Three sliding jaws are held down in a 69.85 mm gripper body by this cover, and 500 are wanted each year. Measured from its underside and the gripper's axis, jaw rails 11.11 mm wide pass up through it at 60°, 180° and 300°, with finger faces 3.18 mm up that must stay free; closed rails run from a round inner end at 10.4 mm radius to 35.8 mm and move 5.08 mm outward, while their 17.40 mm wide blocks slide beneath, and one block can lift with 2,316 N. On a 60.33 mm circle, six #6-32 flat-head screws sit 30° either side of each jaw and #10 cap-screw heads pass midway between jaws, where 3/16 in holes at 20.6 mm radius also serve a stripper plate.

The lifting jaw decides the material. Each slot edge takes 1,158 N, about 7.9 mm to the side of the nearest screw, and that bends a thin plate. Hardened 420 stainless is strong for its thickness and also wears well against the jaws.

A laser-cut blank is drilled, milled to its outline, hardened, and ground on both faces. The 2.8 mm thickness leaves the finger faces 0.38 mm proud.

Slots 11.5 mm wide clear each rail by 0.19 mm a side and still cover 2.95 mm of each block shoulder. Their round inner ends leave 0.5 mm of clearance to the closed rails. Countersinks of 7.9 mm put the screw heads below the surface.

The part in CadQuery (millimetres):

```python
"""Top plate."""

import cadquery as cq

INCH = 25.4
BODY_D = 2.75 * INCH
JAW_CLOSED_R = 1.41 * INCH
JAW_1 = 180
BOLT_1 = JAW_1 + 60
BOLT_CIRCLE_R = 2.375 * INCH / 2
RAIL_L = INCH
POCKET_W = 11 / 32 * INCH  # takes the head of a #10 socket cap screw
SCREW_1 = JAW_1 + 30
POST_R, POST_D = 13 / 16 * INCH, 3 / 16 * INCH  # for the posts of the optional stripper plate
PLATE_T = 2.8
PLATE_CHAMFER = 0.3
PLATE_SLOT_W = 11.5
PLATE_SLOT_R = JAW_CLOSED_R - RAIL_L - 0.5 + PLATE_SLOT_W / 2  # centre of the slot's round end
SCREW_HOLE_D, SINK_D, SINK_ANGLE = 4, 7.9, 82

result = (
    cq.Workplane("XY")
    .circle(BODY_D / 2)
    .extrude(PLATE_T)
    .faces(">Z")
    .edges()
    .chamfer(PLATE_CHAMFER)
    .faces(">Z")
    .workplane(origin=(0, 0, 0))
    .polarArray(PLATE_SLOT_R + RAIL_L / 2, JAW_1, 360, 3)
    .slot2D(RAIL_L + PLATE_SLOT_W, PLATE_SLOT_W)
    .cutBlind(-PLATE_T)
    .polarArray(BOLT_CIRCLE_R + POCKET_W / 2, BOLT_1, 360, 3)
    .slot2D(2 * POCKET_W, POCKET_W)
    .cutBlind(-PLATE_T)
    .polarArray(POST_R, BOLT_1, 360, 3)
    .circle(POST_D / 2)
    .cutBlind(-PLATE_T)
    .polarArray(BOLT_CIRCLE_R, SCREW_1, 360, 6)
    .cskHole(SCREW_HOLE_D, SINK_D, SINK_ANGLE)
)
```
